Between each gearmotor of our rover and its printed wheel we need a hub that passes on up to 2.5 N m and comes off with hand tools.

Zero is the wheel's inner face. The motor's shaft is 6 mm in diameter and reaches 13.2 mm into the wheel. A flat, 5.4 mm across to the far side, covers its last 12 mm. The motor's fixed boss ends 2.3 mm short of zero. The wheel has a hexagonal pocket, 12.3 mm across flats and 23 mm deep, closed by a 3 mm web with a 4.5 mm hole. Over one flat the pocket has a slot, 3.8 mm wide, that reaches 6.9 mm from the axis. An M4 × 12 screw with 2 mm of washers enters through the web and pulls the wheel on.

Dust and rain; 120 a year.

I start from 12 mm hexagon brass bar, which already has the shape that the pocket drives on. It cuts and taps easily and doesn't rust. Cut to 23 mm, it fills the pocket's depth, so the wheel screw clamps the web on its end.

The shaft's seat is reamed to 6 mm. The bore is 14.5 mm deep, so the 13.2 mm of shaft never bottoms. Beyond it about 8 mm remain for the M4 thread, and the screw uses 7 of them.

Two M3 set screws, 4.5 and 10.5 mm from the inner end, press on the shaft's flat, and both lie within its length. At 4 mm long they stand 0.4 mm out of the hexagon, inside the pocket's slot. The slot leaves them 0.5 mm, a full turn of M3 and enough to lose their grip, so it only keeps them from falling out. A threadlocker that lets go to a hand tool keeps them tight. Their hold at 2.5 N m is to be proved on the bench. The hexagon's corners are turned off at both ends, to lead it into the pocket.

The part in CadQuery (millimetres):

```python
"""Coupling."""

import math
import cadquery as cq

SHAFT_D = 6
HEX_AF = 12
HEX_LAND = 11.6
COUPLING_L = 23
COUPLING_BORE_L = 14.5
COUPLING_PILOT = 5.8
SHAFT_LEAD_IN = 0.3
SET_SCREW_Z = (4.5, 10.5)
SET_SCREW_D = 3

seat, pilot = SHAFT_D / 2, COUPLING_PILOT / 2
body = cq.Workplane("XY").polygon(6, HEX_AF / math.cos(math.radians(30))).extrude(COUPLING_L)

# the reamed seat of the shaft, M4 for the wheel screw, and the corners' lead-ins
bore = (
    cq.Workplane("XZ")
    .polyline([
        (0, 0), (seat + SHAFT_LEAD_IN, 0), (seat, SHAFT_LEAD_IN), (seat, COUPLING_BORE_L - 0.5),
        (pilot, COUPLING_BORE_L - 0.5), (pilot, COUPLING_BORE_L),
        (2, COUPLING_BORE_L + (pilot - 2) / math.tan(math.radians(59))), (2, COUPLING_L), (0, COUPLING_L),
    ])
    .close()
    .revolve(360, (0, 0), (0, 1))
)
rise = (HEX_AF - HEX_LAND / 2) * math.tan(math.radians(30))
lead_in_bottom = (
    cq.Workplane("XZ")
    .polyline([(HEX_LAND / 2, 0), (HEX_AF, 0), (HEX_AF, rise)])
    .close()
    .revolve(360, (0, 0), (0, 1))
)
lead_in_top = (
    cq.Workplane("XZ")
    .polyline([(HEX_LAND / 2, COUPLING_L), (HEX_AF, COUPLING_L - rise), (HEX_AF, COUPLING_L)])
    .close()
    .revolve(360, (0, 0), (0, 1))
)

set_screws = (
    cq.Workplane("XZ")
    .pushPoints([(0, z) for z in SET_SCREW_Z])
    .circle(SET_SCREW_D / 2)
    .extrude(-HEX_AF)
)

result = body.cut(bore).cut(lead_in_bottom).cut(lead_in_top).cut(set_screws)
```
